- Function: backs the glued joint between the deck and the stern wall of a small twin-hulled boat, whose walls are only 2.5 mm thick.
- Datum: X from the bow tips, Y from the centreline, Z from the bottoms.
- Stern wall: leans aft 12° from vertical; its outside is at X 1287 at Z 32.
- Deck's underside at the stern: about Z 91 out to Y ±110, curving down to about Z 79 at Y ±180.
- Tunnel roof between the hulls: upper face at Z 78.5, out to about Y ±75.
- Topsides: about Y ±187 inside at Z 72.
- A switch panel's rim is bonded under the deck just ahead. Its aft edge is at X 1285.4, out to Y ±80.
- A plywood strip, 4 mm thick, is bonded under the deck along each topside, from Y ±174 to ±188. Its aft end is at X 1285.4 at Z 82.2, and at X 1284.4 at Z 78.3.
- Wet, salty air; the boat is stood on its stern to drain.
- Five needed each year.

Thickness is what this joint needs, and the ends of the strips along the topsides limit it. Square to the stern wall there is about 9.5 mm of room at the strips, and about 12 mm at the switch panel's rim. I use 9 mm plywood, which leaves about 0.4 mm at the strips after the glue, and nearly 3 mm at the rim; a 10 mm board would already hit the strips. Plywood can run a few tenths over its nominal thickness, so a sheet over 9.3 mm is sanded thinner at the beam's ends.

The beam stands flat against the stern wall, so it is a plain laser-cut outline with no bends. Its top edge follows the deck's underside: flat in the middle and falling at the shoulders. The deck then gets a 9 mm wide seat where the wall alone offers 2.5 mm.

Its bottom edge is at about Z 73 over the hulls, giving a face up to about 20 mm tall to glue to the wall. Over the tunnel it steps up to about Z 81, clear of the roof, and is still some 10 mm tall. It is 370 mm long, just short of the rounded inside corners. The piece is varnished wherever it is not glued, because the cut edges would soak up water.

CAD program (CadQuery, mm):

```python
"""Transom beam. Widens the bond between the deck and the transom.

The part lies flat: x is the boat's Y, y runs up the stern wall from the lower edge over the hulls,
and z runs aft, from the fore face to the face that is glued to the wall."""

import math
import cadquery as cq

LENGTH, BEAM, DEPTH, WALL = 1300, 400, 134, 2.5
WIDEST_X, TIP_Y = 900, 96  # where the plan is widest; outer side of a bow tip
FLARE, TUNNEL_DRAFT = 9.5, 5
SHEER_FLAT, SHEER_FORE_R, SHEER_AFT_R, SHEER_FALL = (860, 1010), 10000, 600, 13.5
BOW_DROP, BOW_RUN = 16, 150  # the deck turns down to the tips
STEM_Z, FOREFOOT_RUN = 71, 320  # the keel rises to the tips
TUNNEL_Y, TOE_IN, ROOF_Z, ROOF_RUN, ROOF_R = 80, 10, 76, 330, 10  # the roof stays clear of the laden waterline
NOTCH_X = 133
BILGE_R, TIP_BILGE_R = 10, 4.5
STERN_STEPS = [(1186, 0), (1198, 5), (1236, 9), (1246, 28), (1287, 32)]
TRANSOM_RAKE, STERN_R, CORNER_INSIDE_R = 12, 6, 2
STATIONS = [-6, 8, 25, 45, 70, 100, 135, 175, 220, 270, 330, 400, 480, 570, 660, 750, 840, 900, 960, 1010, 1060, 1110, 1150, 1180, 1210, 1240, 1270, 1300, 1330]
GLUE = 0.15
CROWN = [(0, 0.4, 50), (150, 0.4, 58), (250, 5, 80), (345, 10, 102), (450, 10, 132), (650, 7, 138), (860, 5, 138), (1030, 5, 138), (1170, 12, 126), (1200, 12, 122), (1330, 12, 110)]
MARGIN = 20
BEAM_T = 9
BEAM_FLOOR = 72


def tan(degrees):
    return math.tan(math.radians(degrees))


def sin(degrees):
    return math.sin(math.radians(degrees))


def cos(degrees):
    return math.cos(math.radians(degrees))


def fade(x, run, power):
    """1 at x = 0, dying away to 0 at run."""
    return max(1 - x / run, 0) ** power


def fall(run, radius, angle):
    """The drop of a level line that rolls down through an angle and goes on straight."""
    rolled = min(max(run, 0), radius * sin(angle))
    return radius - math.sqrt(radius**2 - rolled**2) + max(run - rolled, 0) * tan(angle)


def fair(rows, column, x):
    """A column of a table at x, on a curve through its rows that never overshoots them."""
    rates = [(b[column] - a[column]) / (b[0] - a[0]) for a, b in zip(rows, rows[1:])]
    slopes = [rates[0], *(2 * p * q / (p + q) if p * q > 0 else 0 for p, q in zip(rates, rates[1:])), rates[-1]]
    k = min(max(sum(row[0] <= x for row in rows) - 1, 0), len(rows) - 2)
    step = rows[k + 1][0] - rows[k][0]
    t = (x - rows[k][0]) / step
    return (1 - t) ** 2 * ((1 + 2 * t) * rows[k][column] + t * step * slopes[k]) + t * t * ((3 - 2 * t) * rows[k + 1][column] + (t - 1) * step * slopes[k + 1])


def sheer_z(x):
    """Top of the deck at its edge."""
    return DEPTH - fall(SHEER_FLAT[0] - x, SHEER_FORE_R, 45) - fall(x - SHEER_FLAT[1], SHEER_AFT_R, SHEER_FALL) - BOW_DROP * fade(x, BOW_RUN, 3)


def keel_z(x):
    return STEM_Z * fade(x, FOREFOOT_RUN, 2.7)


def side_y(x, z):
    """Outside of the flared topsides."""
    ahead = max(WIDEST_X - x, 0)
    return BEAM / 2 - (BEAM / 2 - TIP_Y) * (ahead / WIDEST_X) ** 2 - (sheer_z(WIDEST_X - ahead) - z) * tan(FLARE)


def tunnel_y(x, z):
    return TUNNEL_Y + TOE_IN * fade(x, BOW_RUN, 2) - z * tan(TUNNEL_DRAFT)


def roof_z(x):
    """The tunnel's roof, which rises to meet the deck at the notch."""
    return ROOF_Z + (sheer_z(NOTCH_X) - WALL - ROOF_Z) * fade(x, ROOF_RUN, 3) / fade(NOTCH_X, ROOF_RUN, 3)


def transom_x(z):
    return STERN_STEPS[-1][0] + (z - STERN_STEPS[-1][1]) * tan(TRANSOM_RAKE)


def crown_z(x):
    return sheer_z(x) + fair(CROWN, 1, x)


def slope(line, x):
    return line(x + 0.5) - line(x - 0.5)


def under(line, x, depth):
    """Height of a line that runs parallel to another, a depth below it."""
    return line(x) - depth * math.hypot(1, slope(line, x))


def rounded(corners, radii):
    """The closed outline through the corners, each rounded to its radius."""
    rounds = []
    for before, corner, after, r in zip(corners[-1:] + corners, corners, corners[1:] + corners[:1], radii):
        a, b = (before - corner).normalized(), (after - corner).normalized()
        turn = 180 - math.degrees(a.getAngle(b))
        leg, handle = r * tan(turn / 2), r * tan(turn / 4) * 4 / 3
        rounds.append((corner + a * leg, corner + a * (leg - handle), corner + b * (leg - handle), corner + b * leg))
    edges = []
    for points, following, r in zip(rounds, rounds[1:] + rounds[:1], radii):
        edges += ([cq.Edge.makeBezier(list(points))] if r else []) + [cq.Edge.makeLine(points[-1], following[0])]
    return cq.Wire.assembleEdges(edges)


def hull_corners(x, inset):
    """Starboard corners (y, z) of the section at x, an inset within the skin: roof, keel, chine, and the side run on upward."""
    top = 320
    keel, roof = under(keel_z, x, -inset), under(roof_z, x, -inset)
    inner = lambda z: tunnel_y(x, z) + inset * math.hypot(1, tan(TUNNEL_DRAFT), slope(lambda s: tunnel_y(s, z), x))
    outer = lambda z: side_y(x, z) - inset * math.hypot(1, tan(FLARE), slope(lambda s: side_y(s, z), x))
    return [(inner(roof), roof), (inner(keel), keel), (outer(keel), keel), (outer(top + inset), top + inset)]


def hull_section(x, inset):
    half = hull_corners(x, inset)
    bilge = BILGE_R - (BILGE_R - TIP_BILGE_R) * fade(x, 2 * BOW_RUN, 2) - inset
    radii = [ROOF_R + inset, bilge, bilge, 0]
    return rounded([cq.Vector(x, y, z) for y, z in half] + [cq.Vector(x, -y, z) for y, z in half[::-1]], radii + radii[::-1])


def deck_section(x, depth):
    """All that lies under the deck at x: a flat margin, the side deck, a shoulder and the flat crown."""
    edge, crown, reach, floor = under(sheer_z, x, depth), under(crown_z, x, depth), BEAM / 2 + 40, -40 - depth
    flat, margin = fair(CROWN, 2, x), side_y(x, sheer_z(x)) - MARGIN
    shoulder = [(margin, edge), (margin + 0.7 * (flat - margin), edge + 0.35 * (crown - edge)), (flat + 0.2 * (margin - flat), crown), (flat, crown)]
    line = lambda y1, z1, y2, z2: cq.Edge.makeLine(cq.Vector(x, y1, z1), cq.Vector(x, y2, z2))
    edges = [line(-flat, crown, flat, crown), line(-reach, floor, reach, floor)]
    for side in (1, -1):
        edges += [cq.Edge.makeBezier([cq.Vector(x, side * y, z) for y, z in shoulder]), line(side * margin, edge, side * reach, edge), line(side * reach, edge, side * reach, floor)]
    return cq.Wire.assembleEdges(edges)


def hull_body(inset):
    """The solid an inset inside the hull's skin, open upward."""
    # side view: stem, stepped stern and raked transom
    high, foot, step = 180 + 2 * inset, cq.Vector(*STERN_STEPS[0], 0), cq.Vector(*STERN_STEPS[1], 0)
    below = foot - (step - foot) * 4
    points = [(0, STEM_Z), (STEM_Z - below.y, below.y), (below.x, below.y), *STERN_STEPS[1:], (transom_x(high), high), (0, high)]
    view = cq.Face.makeFromWires(cq.Wire.makePolygon([cq.Vector(x, BEAM, z) for x, z in points], close=True))
    view = view.fillet2D(STERN_R, [v for v in view.Vertices() if 0 < v.Z < ROOF_Z])
    outline = view.outerWire().offset2D(-inset)[0]
    block = cq.Workplane("XZ", origin=(0, BEAM, 0)).newObject([outline]).toPending().extrude(2 * BEAM)

    skin = cq.Solid.makeLoft([hull_section(x, inset) for x in STATIONS])
    body = block.intersect(skin)

    # the corners where the skin meets the side view's outline
    corners = cq.Compound.makeCompound(body.edges().vals()).cut(*block.edges().vals(), *skin.Edges()).Edges()
    return body.newObject([e for e in corners if e.positionAt(0.5).z < DEPTH]).fillet(CORNER_INSIDE_R).val()


def under_deck(depth):
    """The solid a depth below the deck's top face."""
    return cq.Solid.makeLoft([deck_section(x, depth) for x in STATIONS])


BEAM_PLANE = cq.Workplane(
    cq.Plane(origin=(transom_x(BEAM_FLOOR), 0, BEAM_FLOOR), xDir=(0, 1, 0), normal=(cos(TRANSOM_RAKE), 0, -sin(TRANSOM_RAKE)))
).workplane(offset=-WALL - GLUE - BEAM_T)


def cut_through(solid, workplane):
    """The section of a solid on a plane, laid flat."""
    sheet = cq.Face.makeFromWires(workplane.rect(2 * BEAM, 4 * DEPTH).val())
    return workplane.plane.toLocalCoords(solid.intersect(sheet).clean().Faces()[0])


outlines = [
    cut_through(hull_body(WALL), BEAM_PLANE.workplane(offset=BEAM_T - 0.5)),
    cut_through(under_deck(WALL + GLUE), BEAM_PLANE.workplane(offset=BEAM_T)),
]
width = 2 * (side_y(LENGTH, BEAM_FLOOR) - WALL - CORNER_INSIDE_R)
profile = cq.Face.makeFromWires(cq.Workplane("XY", origin=(0, DEPTH / 2, 0)).rect(width, DEPTH).val())
profile = profile.intersect(outlines[0].translate(cq.Vector(0, WALL, 0))).clean()  # clear of the tunnel's roof
profile = profile.intersect(outlines[1]).clean()

result = cq.Workplane("XY").newObject(profile.Wires()).toPending().extrude(BEAM_T)
```
